Design the screwed end of a single-acting hydraulic ram: it guides and seals the 40 mm rod, and stops the piston at full stroke. The datum is the barrel's mouth. The barrel has an M54 x 1.5 thread 13.5 deep, a relief of 54.4 down to 17.5, and below that a bore of 51. The piston must stop 28 below the mouth, where it pushes with 25.5 kN. A leak hole of 5 mm, centred 33 down, must stay open, so no pressure reaches the seals. The gland holds a rod seal 40 x 48 x 5.5, a split guide ring 15 wide and 1.55 thick, a wiper 40 x 48 x 4/7 and an O-ring 47 x 2.5. At the bottom of the stroke the rod's crosshead comes down to 28 above the mouth. The ram lifts pallets indoors; 300 a year.

Everything here is round about one axis, so the gland is turned from C45 and blackened.

A 62 mm collar seats on the barrel's mouth and stands 20 above it, 8 short of the crosshead. The body reaches 28 down and its end face is the piston's stop. That leaves the leak hole open.

From the bottom come the O-ring on a 50.94 spigot, the rod seal, the guide ring and the wiper. The guide sits above the seal, as far from the piston as it can, to steady the extended rod. The bore is 40.5, so the rod touches only its guide and seals. At the top it opens to 45 for the wiper's lip.

The thinnest wall that carries the piston's push lies between thread root and rod seal groove: 25.5 kN on 327 mm² is 78 MPa. About 9.5 mm of thread engages, at roughly 32 MPa of shear. Two 4 mm holes, 55 apart, take a pin spanner; each leaves 1.5 to the wiper's groove and to the collar's rim.

CAD program (CadQuery, mm):

```python
"""Gland. z = 0 is its lower end face, where the piston stops; the barrel's mouth is at z = 28."""

import math
import cadquery as cq

GLAND_IN = 28
GLAND_THREAD = (54, 1.5)
GLAND_TOP = 48
GLAND_GROOVES = [(47, 3, 6.3), (51.6, 24, GLAND_IN)]
GLAND_RECESSES = [(43.1, 22, 37), (48, 13, 19.3), (48, 42, 46)]
GLAND_PINS = 55
SPANNER_HOLE = (4, 5)
EDGE = 0.5


def both(v):
    return -v, v


def disc(d, zs):
    return cq.Workplane("XY", origin=(0, 0, zs[0])).circle(d / 2).extrude(zs[1] - zs[0])


def blind_hole(d, depth):
    """Drilled hole that ends in the drill's point; it goes in from z = 0."""
    point = d / 2 / math.tan(math.radians(59))
    return (
        cq.Workplane("XZ")
        .polyline([(0, 0), (d / 2, 0), (d / 2, -depth), (0, -depth - point)])
        .close()
        .revolve(360, (0, 0, 0), (0, 1, 0))
    )


# (radius, z) corners, with a lead-in chamfer on each edge that stands out
outside = [
    (50.94 / 2 - EDGE, 0),
    (50.94 / 2, EDGE),
    (50.94 / 2, 12),
    (GLAND_THREAD[0] / 2 - EDGE, 12),
    (GLAND_THREAD[0] / 2, 12 + EDGE),
    (GLAND_THREAD[0] / 2, GLAND_IN),
    (62 / 2 - EDGE, GLAND_IN),
    (62 / 2, GLAND_IN + EDGE),
    (62 / 2, GLAND_TOP - EDGE),
    (62 / 2 - EDGE, GLAND_TOP),
]
inside = [
    (40.5 / 2 + EDGE, 0),
    (40.5 / 2, EDGE),
    (40.5 / 2, 44),
    (45 / 2, 44),
    (45 / 2, GLAND_TOP - EDGE),
    (45 / 2 + EDGE, GLAND_TOP),
]

gland = (
    cq.Workplane("XZ")
    .polyline(outside + inside[::-1])
    .close()
    .revolve(360, (0, 0, 0), (0, 1, 0))
)

for root, *zs in GLAND_GROOVES:
    gland = gland.cut(disc(2 * root, zs).cut(disc(root, zs)))
for root, *zs in GLAND_RECESSES:
    gland = gland.cut(disc(root, zs))

for x in both(GLAND_PINS / 2):
    gland = gland.cut(blind_hole(*SPANNER_HOLE).translate((x, 0, GLAND_TOP)))

result = gland
```
